This disc closes the lower end of a touch probe's drum and carries the six fixed contact balls on which a moving cage rests. Heights are from its underside.

- Tube: the disc lies flush in a rebate 52 mm across and 4 mm deep.
- Balls: 4 mm, centres 3.53 mm up on radius 11.76 mm, 47.9° to each side of 0°, 120° and 240°; insulated from each other but for two links, each from one pair to the next. On each pair lies a 3 mm pin of the cage, at 60°, 180° and 300°, its axis 6 mm up.
- Tie studs: M3, radius 17.5 mm, at 60°, 180° and 300°, 330 N each. Pillars stand on 7 × 0.5 mm washers whose tops are 4 mm up.
- Passing through, with 4 mm lift, 3.4° tilt and 3° twist either way: a central 13 mm hub, and 5 mm hexagon standoffs on radius 17.5 mm at 0°, 120° and 240°.
- Sunk below the top: 0.8 mm links on radius 9.39 mm, and two 1.4 mm wires leaving at 314°. A stop crimped on the wires, 4 × 2.6 × 3 mm, takes their pull; it may stand 0.5 mm above the top.
- Dirt must show from outside. Ten a year.

The balls must be insulated and visible, so the floor is clear acrylic, 4 mm thick and 51.8 mm across. It is milled in one set-up, which keeps the ball pockets and the pillar seats true to each other.

Each pocket is 4.04 mm wide and 2.5 mm deep. Its wall ends about 0.5 mm above the ball's middle, so the acrylic takes the sideways thrust and the glue only retains.

The hub gets a 15 mm hole, 1 mm clear all round. Each standoff gets a window 9.5 mm wide, drawn out toward the middle. Recesses of 7.2 × 0.5 mm sink the pillars' washers flush.

One ring-shaped groove, 1.5 mm wide and deep, takes both links and part of one wire. Two branches lead the wires side by side past the pillar at 300°. There a deeper pocket, 3.2 × 5.7 mm, holds the crimped stop, so a pull on the lead ends at its wall and not at a soldered ball.

The part in CadQuery (millimetres):

```python
"""Floor. z = 0 at its underside."""

import math
import cadquery as cq

WAYS = 3
STEP = 360 // WAYS
SEAT_START = STEP // 2
POST_ANGLES = [STEP * k for k in range(WAYS)]
SEAT_ANGLES = [SEAT_START + a for a in POST_ANGLES]
POST_R = 17.5  # standoffs, and the tie studs midway between them
EDGE = 0.3
FIT = 0.2  # play of the acrylic pilots, on the diameter
M3 = 3
M3_CLEAR = 3.4
M6 = 6
WASHER = {M3: (3.2, 7), M6: (6.4, 12)}  # bore and outside of the plain washers
WASHER_T = 0.5  # 0.2 N m on an M3 gives 330 N, and 13 MPa at most on the acrylic under a washer
FLOOR_T = 4  # deep enough to hold the balls above their middles
REBATE_D = 52
RECESS_D = WASHER[M3][1] + FIT  # the pillars' washers lie flush, clear of the contact pins
HUB_HOLE_D = 15
WINDOW_IN, WINDOW_W, WINDOW_CORNER = 11.5, 9.5, 3
BALL_D = 4
PIN_D = 3
CONTACT_ANGLE = 45
SEAT_R = 11.5
PIN_Z = 6  # height of the axes of the cage's pins
BALL_SIDE = (BALL_D + PIN_D) / 2 * math.sin(math.radians(CONTACT_ANGLE))
BALL_Z = PIN_Z - (BALL_D + PIN_D) / 2 * math.cos(math.radians(CONTACT_ANGLE))
BALL_R = math.hypot(SEAT_R, BALL_SIDE)
BALL_ANGLE = SEAT_START - math.degrees(math.atan2(BALL_SIDE, SEAT_R))  # to each side of a standoff
POCKET_D, POCKET_Z = BALL_D + 0.04, BALL_Z - BALL_D / 2  # the wall rises 0.5 past the ball's middle, locates it and takes its thrust
WIRE_D = 1.4
LINK_WIRE = 0.8
WAY_W, WAY_DEPTH, WAY_BEND = 1.5, 1.5, 4.5
WAY_Z = FLOOR_T - WAY_DEPTH + WIRE_D / 2
LINK_R = round(BALL_R - math.sqrt(((BALL_D + LINK_WIRE) / 2) ** 2 - (BALL_Z - WAY_Z) ** 2), 2)
LANE_ANGLE, LANE_SIDE = SEAT_ANGLES[-1], 6.2  # the pair runs beside the third seat and its pillar
LANE_BEND, LANE_TURN = 5, 14  # and turns square to the tube
BLACK_JOIN, BLACK_SWEEP = 17, 60  # where along the lane the black wire joins it, and its bow from the ball
LANE_END = (LANE_SIDE + LANE_BEND) / math.tan(math.radians(LANE_TURN)) - LANE_BEND / math.sin(math.radians(LANE_TURN))
ANCHOR_AT, ANCHOR_LENGTH, ANCHOR_WALL = 19.8, 3, 0.6  # crimped on both wires; a pull on the lead ends at the wall of its pocket
ANCHOR_POCKET_W, ANCHOR_POCKET_LENGTH, ANCHOR_CORNER = 5.7, ANCHOR_LENGTH + FIT, 0.8
ANCHOR_POCKET_AT, ANCHOR_POCKET_Z = ANCHOR_AT + ANCHOR_LENGTH - ANCHOR_POCKET_LENGTH / 2, FLOOR_T - WAY_DEPTH - ANCHOR_WALL


def polar(r, angle, centre=(0, 0)):
    return centre[0] + r * math.cos(math.radians(angle)), centre[1] + r * math.sin(math.radians(angle))


BALL_CENTRES = [polar(BALL_R, a + side * BALL_ANGLE) for a in POST_ANGLES for side in (-1, 1)]


def window_outline():
    """A standoff's opening in the floor: round outside, drawn out toward the middle."""
    half = WINDOW_W / 2
    corner = (WINDOW_IN + WINDOW_CORNER, half - WINDOW_CORNER)
    x, y = polar(WINDOW_CORNER, 135, corner)
    return (
        cq.Workplane("XY")
        .moveTo(POST_R, -half)
        .threePointArc((POST_R + half, 0), (POST_R, half))
        .lineTo(corner[0], half)
        .threePointArc((x, y), (WINDOW_IN, corner[1]))
        .lineTo(WINDOW_IN, -corner[1])
        .threePointArc((x, -y), (corner[0], -half))
        .close()
    )


def wire_way(plane, side):
    """The middle of one wire's way out of the floor, in the lane's frame: +1 the green one, from the ring of the links; -1 the black one, from its ball."""
    lane = LANE_SIDE + side * WIRE_D / 2
    if side > 0:
        branch = math.degrees(math.asin((lane + WAY_BEND) / (LINK_R + WAY_BEND)))
        centre, start, sweep = polar(LINK_R + WAY_BEND, branch), 180 + branch, 90 - branch
    else:
        centre, start, sweep = (BLACK_JOIN, lane - WAY_BEND), 90 + BLACK_SWEEP, -BLACK_SWEEP
    turn_centre, turn_r = (LANE_END, LANE_SIDE + LANE_BEND), LANE_SIDE + LANE_BEND - lane
    return (
        cq.Workplane(plane)
        .moveTo(*polar(WAY_BEND, start, centre))
        .threePointArc(polar(WAY_BEND, start + sweep / 2, centre), polar(WAY_BEND, start + sweep, centre))
        .lineTo(LANE_END, lane)
        .threePointArc(polar(turn_r, -90 + LANE_TURN / 2, turn_centre), polar(turn_r, -90 + LANE_TURN, turn_centre))
        .wire()
    )


floor = (
    cq.Workplane("XY")
    .circle((REBATE_D - FIT) / 2)
    .circle(HUB_HOLE_D / 2)
    .extrude(FLOOR_T)
    .faces(">Z")
    .edges()
    .chamfer(EDGE)
)

window = window_outline().extrude(FLOOR_T)
for angle in POST_ANGLES:
    floor = floor.cut(window.rotate((0, 0, 0), (0, 0, 1), angle))

floor = (
    floor.copyWorkplane(cq.Workplane("XY", origin=(0, 0, FLOOR_T)))
    .polarArray(POST_R, SEAT_START, 360, WAYS)
    .cboreHole(M3_CLEAR, RECESS_D, WASHER_T)
)

floor = floor.cut(
    cq.Workplane("XY", origin=(0, 0, POCKET_Z)).pushPoints(BALL_CENTRES).circle(POCKET_D / 2).extrude(FLOOR_T)
)

lane = cq.Plane(origin=(0, 0, FLOOR_T), xDir=(*polar(1, LANE_ANGLE), 0), normal=(0, 0, 1))
floor = floor.cut(
    cq.Workplane(lane).circle(LINK_R + WAY_W / 2).circle(LINK_R - WAY_W / 2).extrude(-WAY_DEPTH)
)
for side in (1, -1):
    floor = floor.cut(wire_way(lane, side).offset2D(WAY_W / 2).extrude(-WAY_DEPTH))

floor = floor.cut(
    cq.Workplane(lane)
    .center(ANCHOR_POCKET_AT, LANE_SIDE)
    .rect(ANCHOR_POCKET_LENGTH, ANCHOR_POCKET_W)
    .extrude(ANCHOR_POCKET_Z - FLOOR_T)
    .edges("|Z")
    .fillet(ANCHOR_CORNER)
)

result = floor
```
